Needed: 400 rollers a year to hold up the upper run of a rubber track on a small outdoor carrier.

- The belt runs centred on the roller. Two rows of guide lugs hang from its inner face, 14 mm high, from 19 to 31 mm each side of the centre. They must not be touched in normal running.
- Two bearings in knurled aluminium cups, 53 mm diameter under a 0.5 mm knurl and 14.5 mm long, go in flush with the end faces, which are 120 mm apart.
- A 30 mm diameter spacer stands still between the bearings.
- From the roller's axis to the outside of the track there is 70 mm of room; the track is 22 mm thick over its outer lugs.
- Load: 0.75 kN at full track pull. Speed: about 335 rpm.
- Mud, water and grit. No money for moulds.

With no mould to pay for, the roller is turned from cast nylon, which doesn't rust and is kind to the belt.

It has two rims, each 25 mm wide, at the ends. Their inner edges lie 35 mm from the centre, so the guides have 4 mm to spare. Each rim sits almost straight above its bearing, and the part between them only ties them together.

The rims are 70 mm in diameter. This leaves 8.5 mm of nylon round the cups, and the track's outside comes to 57 mm from the axis, inside the 70 allowed. The waist is 40 mm: a 15 mm deep groove for guides 14 mm high.

The cup seats are bored 52.9 mm, so the knurl bites deeper than the 0.4 mm by which warmth and damp open the nylon. Between them a 32 mm bore clears the spacer by 1 mm all round, which leaves a 4 mm wall at the waist. The rims' corners have 2 mm chamfers.

The model, in FreeCAD:

```python
"""Carrier roller. Its axis is z; z = 0 is one end face, so the centre lies at z = 60."""

import FreeCAD as App
import Part
from FreeCAD import Vector

LEAD_IN = 0.5  # chamfer on turned edges
ROLLER_D = 70
WHEEL_W = 120
TYRE_W = 25
ROLLER_WAIST_D = 40
CUP_D = 53
CUP_L = 14.5


def stepped(steps, start=0, inside=False, edge=LEAD_IN):
    """The (diameter, z) line of a row of (diameter, length) steps, with every proud corner chamfered."""
    way, line, z = -1 if inside else 1, [], start
    for k, (d, length) in enumerate(steps):
        before, after = (steps[j][0] if 0 <= j < len(steps) else d - way * 10 for j in (k - 1, k + 1))
        first, last = (min(edge, way * (d - other) / 2) for other in (before, after))
        line += [(d - way * 2 * first, z), (d, z + first)] if first > 0 else [(d, z)]
        z += length
        line += [(d, z - last), (d - way * 2 * last, z)] if last > 0 else [(d, z)]
    return line


def half_section(outside, inside):
    """What is revolved about z: between an outer and an inner (diameter, z) line."""
    points = [Vector(d / 2, 0, z) for d, z in outside + inside[::-1]]
    return Part.Face(Part.makePolygon(points + points[:1]))


def twin_wheel(d, waist):
    """A cup with a sealed 6005 is pressed into each side. The wheel is captive between their outer rings, with 0.6 of room for wet nylon to grow."""
    seat = (CUP_D - 0.1, CUP_L)
    return stepped([(d, TYRE_W), (waist, WHEEL_W - 2 * TYRE_W), (d, TYRE_W)], edge=2), stepped([seat, (32, WHEEL_W - 2 * CUP_L), seat], inside=True)


CARRIER_ROLLER = twin_wheel(ROLLER_D, ROLLER_WAIST_D)

roller = half_section(*CARRIER_ROLLER).revolve(Vector(0, 0, 0), Vector(0, 0, 1), 360)

result = roller
Part.show(result)
```
